One end of a relay's coil has to reach its plug terminal, and this part makes the link. It sits on the left edge of the coil former's lower flange. Datum: that edge, the middle of the slot's length and of its height.

- Slot: 5.36 mm long, 0.4 mm high, 0.9 mm deep. A wing of the flange overhangs by 1.95 mm, from 2.8 to 4.8 mm away from the socket.
- Terminal: an upright tab with its outer face 1.5 mm out, from 1.7 to 4.5 mm toward the socket, flat between 4.4 and 6 mm up. Its strip crosses inward 3.5 mm up.
- Wire: 0.067 mm enamelled copper, wrapped and soldered about 2 mm up. A second short length leads on from there.
- Case wall: 2.2 mm out.

Nothing may stand up beside the flange while the coil is wound, and the former drops into the base before the terminal is joined. The current is only 20 mA. Make 2,000,000 a year.

Twenty milliamps asks nothing of the section, so handling decides it: 0.4 mm half-hard copper, which fills the slot, folds easily and still stands firm. It is stamped flat and pressed in flat, so the winding wire passes freely. Its fingers are folded up later.

The tang is 5.2 mm wide with small barbs that bite 0.04 mm a side. A toe lies under the flange's wing and bears up against it while the fingers are folded.

There are two fingers. A post 0.6 mm wide rises to 3.9 mm and takes the wire's wraps. An arm 0.9 mm wide sweeps outward low down, clear of the terminal's strip, and ends in a paddle 2.8 x 2.4 mm against the outside of the tab. There one resistance spot weld joins copper to copper, which leaves a 1 mm dent. The paddle's outer face is 1.9 mm out, so it clears the case.

The part in OpenSCAD (millimetres):

```openscad
// Left coil tag.

$fn = 96;

LENGTH = 35;
TOOTH = 0.12;
TAB_Y = [-8.6, -5.8];
TAG_T = 0.4;
TAG_R = 0.4;
TANG_W = 5.2;
TANG_L = 0.9;
COIL_TAG_Y = 24.7;
FOLD = 0.6;
WRAP_X = 1.45;
WRAP_W = 0.6;
COIL_POST = -0.1;
PADDLE_X = 1.7;
PADDLE_Z = [3.6, 6];
DIMPLE = [3, 4.8];
PADDLE_Y = [for (y = TAB_Y) LENGTH + y - COIL_TAG_Y];
EPS = 0.01;
// the fingers start a little inside the foot
POST_PATH = [[FOLD - EPS, 0], [1.05, 0], [WRAP_X, 1.1], [WRAP_X, 3.9]];
ARM_PATH = [[FOLD - EPS, 0], [1.05, 0], [PADDLE_X, 1.6], [PADDLE_X, PADDLE_Z[0] + 1]];

function xy(c) = [c[0], c[1]];

// The arc of radius r that rounds corner p between a and b, grown about its centre.
function arc(a, p, b, r, grow = 0) =
    let (u = (a - p) / norm(a - p),
         v = (b - p) / norm(b - p),
         half = acos(u * v) / 2,
         centre = p + (u + v) / norm(u + v) * r / sin(half),
         start = p + u * r / tan(half) - centre,
         from = atan2(start[1], start[0]),
         turn = -sign(cross(u, v)) * (180 - 2 * half),
         n = ceil($fn * abs(turn) / 360))
    [for (i = [0:n])
        let (t = from + turn * i / n)
        centre + (r + grow) * [cos(t), sin(t)]];

function reversed(list) = [for (i = [len(list) - 1:-1:0]) list[i]];

function flipped(corners) =
    [for (c = reversed(corners)) [for (j = [0:len(c) - 1]) j == 0 ? -c[j] : c[j]]];

function both(half) = concat(half, flipped(half));

TANG = both([[-TANG_W / 2, 0], [-TANG_W / 2, -0.15], [-TANG_W / 2 - TOOTH, -0.2], [-TANG_W / 2, -0.55],
             [-TANG_W / 2, -TANG_L, 0.2]]);  // its barbs cut into the bobbin
TOE = [[-0.9, FOLD], [-0.9, 1.2, 0.25], [-2.6, 1.7, 0.25], [-3.9, 1.7, 0.25], [-3.9, 0, 0.25]];

// A face from its corners, [x, y] or [x, y, radius].
module profile(corners) {
    n = len(corners);
    polygon([for (i = [0:n - 1])
        let (c = corners[i])
        each len(c) == 3
            ? arc(xy(corners[(i + n - 1) % n]), xy(c), xy(corners[(i + 1) % n]), c[2])
            : [c]]);
}

// One side of a folded strip, at a distance from its middle line.
function bends(path, side) =
    [for (i = [1:len(path) - 2])
        each arc(path[i - 1], path[i], path[i + 1], TAG_R + TAG_T / 2, side)];

// What stays flat of a tag: tang and toe, drawn with x along y.
module tag_foot() {
    mirror([1, 0, 0])
        rotate([0, 0, 90])
            linear_extrude(TAG_T, center = true)
                profile(concat(TANG, [[TANG_W / 2, FOLD]], TOE));
}

// A finger of a tag, folded along its path.
module folded(y, width, path) {
    start = path[0];
    end = path[len(path) - 1];
    tip = end[1];
    intersection() {
        translate([0, y, 0])
            rotate([90, 0, 0])
                linear_extrude(width + 2 * EPS, center = true)
                    polygon(concat(
                        [start - [0, TAG_T / 2]],
                        bends(path, TAG_T / 2),
                        [end + [TAG_T / 2, EPS], end + [-TAG_T / 2, EPS]],
                        reversed(bends(path, -TAG_T / 2)),
                        [start + [0, TAG_T / 2]]));
        rotate([90, 0, 90])
            linear_extrude(PADDLE_X + TAG_T)
                profile([[y - width / 2, -TAG_T], [y + width / 2, -TAG_T],
                         [y + width / 2, tip, 0.2], [y - width / 2, tip, 0.2]]);
    }
}

module right_coil_tag() {
    front = PADDLE_Y[0];
    rear = PADDLE_Y[1];
    neck = PADDLE_Z[0];
    top = PADDLE_Z[1];
    arm_w = TANG_W / 2 - front;

    difference() {
        union() {
            tag_foot();  // the toe lies under the flange's wing
            folded(COIL_POST, WRAP_W, POST_PATH);
            folded(front + arm_w / 2, arm_w, ARM_PATH);  // the arm sweeps out round the coil terminal's tab
            translate([PADDLE_X - TAG_T / 2, 0, 0])
                rotate([90, 0, 90])
                    linear_extrude(TAG_T)
                        profile([[front, neck], [rear, neck, 0.2], [rear, top, 0.2], [front, top, 0.5]]);
        }
        // dent of the spot weld's electrode
        translate([PADDLE_X + TAG_T / 2, DIMPLE[0], DIMPLE[1]])
            rotate([0, -90, 0])
                translate([0, 0, -EPS])
                    cylinder(h = 0.1 + EPS, r1 = 0.5 + EPS, r2 = 0.4);
    }
}

mirror([1, 0, 0]) right_coil_tag();
```
